Three of these gears carry the last and heaviest stage of a nutrunner's planetary reducer.

- Each meshes with a 24-tooth sun and a fixed ring of 66 teeth, both module 0.7 and 20°. The sun has a profile shift of −0.2, the ring +0.2.
- Its axis lies 15.75 mm from the sun's.
- It turns at about 740 rpm on a fixed 7 mm h5 pin, drawn at 6.995 mm, on three needle cages K7 × 10 × 8 side by side. The cages have no outer ring.
- It runs in a window 25 mm long, between hardened cheeks.
- At full torque each mesh gives 1.5 kN, so the pin takes 3.0 kN. The teeth are loaded on both flanks.
- Grease lubrication. 900 a year.

The centre distance sets the tooth count: 2 × 15.75 / 0.7 − 24 = 21, which also fits the ring. A shift of +0.2 matches the sun's −0.2, so the centres stay standard.

The needles roll directly on the gear, so the bore is a bearing race as well. Case-hardened 16MnCr5 gives a hard bore and hard teeth over a tough core, which matters because only 1.6 mm of metal lies between the 10 mm bore and the tooth roots. A separate race would use up that wall.

The gear is turned, hobbed and hardened, and its bore is then ground to 10.015 mm, which leaves the needles 0.02 mm of play on their pin. At 24.8 mm long it uses the whole window but for 0.1 mm at each end, and spreads the tooth load as widely as the room allows.

The model, in CadQuery:

```python
"""Output planet."""

import math
import cadquery as cq

RACE_OVER = 0.015
PLAY = 0.1  # end play of a planet or carrier, each side
EDGE = 0.3  # chamfer at each turned corner


def polar(radius, angle):
    return radius * math.cos(math.radians(angle)), radius * math.sin(math.radians(angle))


K7 = (7, 10, 8)
OUTPUT_PLANET = (0.7, 21, 0.2, 20, 0.04)


def tip_d(gear):
    return gear[0] * (gear[1] + 2 + 2 * gear[2])


def root_d(gear):
    return gear[0] * (gear[1] - 2.5 + 2 * gear[2])


OUTPUT_PLANET_BLANK = (tip_d(OUTPUT_PLANET), 25 - 2 * PLAY)


def flank(gear, low, high, count=6):
    """Radius and angle from the tooth's middle, along an involute flank between two diameters."""
    module, teeth, shift, pressure, backlash = gear
    pressure, pitch_r = math.radians(pressure), module * teeth / 2
    base = pitch_r * math.cos(pressure)
    at_base = (module * (math.pi / 2 + 2 * shift * math.tan(pressure)) - backlash) / (2 * pitch_r) + math.tan(pressure) - pressure
    first, last = [math.sqrt(max((d / 2 / base) ** 2 - 1, 0)) for d in (low, high)]
    rolls = [math.sqrt(first**2 + (last**2 - first**2) * (k / (count - 1)) ** 1.5) for k in range(count)]
    return [(base * math.hypot(1, roll), math.degrees(at_base - roll + math.atan(roll))) for roll in rolls]


def toothed(gear, low, high):
    """The outline of a spur gear between two diameters; a tooth points along +x."""
    side, step = flank(gear, low, high), 360 / gear[1]
    foot, tip = side[0][1], side[-1][1]
    outline = cq.Workplane("XY").moveTo(*polar(low / 2, -foot))
    for k in range(gear[1]):
        middle = k * step
        rising = [polar(r, middle - a) for r, a in side]
        falling = [polar(r, middle + a) for r, a in side[::-1]]
        outline = (
            outline.lineTo(*rising[0])
            .spline(rising[1:], includeCurrent=True)
            .threePointArc(polar(high / 2, middle), polar(high / 2, middle + tip))
            .spline(falling[1:], includeCurrent=True)
            .lineTo(*polar(low / 2, middle + foot))
            .threePointArc(polar(low / 2, middle + step / 2), polar(low / 2, middle + step - foot))
        )
    return outline.close()


gear = OUTPUT_PLANET
diameter, length = OUTPUT_PLANET_BLANK
cage = K7

blank = (
    cq.Workplane("XY")
    .circle(diameter / 2)
    .circle((cage[1] + RACE_OVER) / 2)
    .extrude(length)
    .faces("|Z")
    .edges()
    .chamfer(EDGE)
)
teeth = toothed(gear, root_d(gear), tip_d(gear) + 0.1).extrude(length)

result = blank.intersect(teeth)
```
